Inside a diesel engine's air cleaner, a round paper element pushes onto this part and seals there. Any leak lets dust past the paper and into the turbocharger.

The element is bought. Its open end has a soft cap, 20 mm deep, with a bore of 183.8 mm. The paper behind the cap has the same bore. The cap butts against the cleaner's back wall, a flat sheet 1.5 mm thick. Your part stands on that wall, on the element's axis. The engine's air leaves through a 102 mm hole in the same wall, 31 mm above the axis, and must come only from inside the element.

The element weighs 3.6 kg and lies horizontally. The lid steadies its far end, so about half the weight rests here. It is pulled off and replaced by hand at service. We need 60 a year.

A short tube round the outlet hole separates clean air from dusty air, and the element's own cap does the sealing. A tube of 184 mm outside would be only 0.2 mm larger than the cap's bore. Rolled and welded from sheet, it can come out 0.5 mm small, which would leave the cap 0.3 mm loose and let dust through. So the outside is 186 mm. The soft cap is stretched by 2.2 mm on its diameter, or by 1.7 mm if the tube comes out 0.5 mm small, and still comes off by hand. The outer edge of the free end is ground to a radius of 1.2 mm. That is just more than the 1.1 mm by which the cap must widen on each side, so it slides on over the rounding.

The tube is 18 mm long, which ends 2 mm short of the paper. At 24 mm, 4 mm more than the depth of the cap, its end would run into the paper and could tear it. The outlet hole reaches 31 + 51 = 82 mm from the axis and the inside of the 186 mm tube is at 93 − 1.5 = 91.5 mm, so the hole lies wholly within it.

The load is only 3.6 × 9.81 / 2 = 18 N. Sheet of 1.5 mm is plenty, and it matches the back wall to which it is welded. A strip of DC01 is cut by laser, rolled and welded along its seam, with no tooling. The seam is ground flush outside, as a bead there would lift the cap and leak. The foot is welded to the wall from inside the tube, all round without a gap, so that no dust passes under it and the cap can still butt against the wall.

CAD program (build123d, mm):

```python
"""Element spigot. z = 0 is the inner face of the back wall; z is the element's axis, level in the cleaner, and points into the element."""

from functools import cache
from build123d import *

T15 = 1.52
X, Y, Z = Vector(1, 0, 0), Vector(0, 1, 0), Vector(0, 0, 1)
ADD = Mode.ADD


def discs(diameter, centres=((0, 0),)):
    with BuildSketch() as sketch:
        with Locations(*centres):
            Circle(diameter / 2)
    return sketch.sketch


def prism(axis, start, end, sketch, mode=ADD, draft=0):
    """Extrudes a sketch along an axis. The sketch is in y, z for "x"; in x, z for "y"; in x, y for "z"."""
    plane, way = {"x": (Plane.YZ.offset(start), X), "y": (Plane.XZ.offset(-start), Y), "z": (Plane.XY.offset(start), Z)}[axis]
    way = way * (1 if end > start else -1)
    if not draft:
        return extrude([plane * face for face in sketch.faces()], abs(end - start), dir=way, mode=mode)
    block = extrude(sketch.faces(), abs(end - start), taper=draft, mode=Mode.PRIVATE)
    return add(plane * (block if way.dot(plane.z_dir) > 0 else block.mirror(Plane.XY)), mode=mode)


@cache
def make_ring(outside, bore, length):
    """A tube, standing on z = 0."""
    with BuildPart() as ring:
        prism("z", 0, length, discs(outside) - discs(bore))
    return ring.part


SPIGOT_D, SPIGOT_L = 186, 18  # 2.2 over the cap's bore, and 2 short of the paper
LEAD_IN = 1.2  # radius on the free end's outer edge, over which the cap slides on


def make_element_spigot():
    with BuildPart() as spigot:
        add(make_ring(SPIGOT_D, SPIGOT_D - 2 * T15, SPIGOT_L))
        fillet(spigot.edges().group_by(Axis.Z)[-1].sort_by(SortBy.LENGTH)[-1], LEAD_IN)
    return spigot.part


result = make_element_spigot()
```
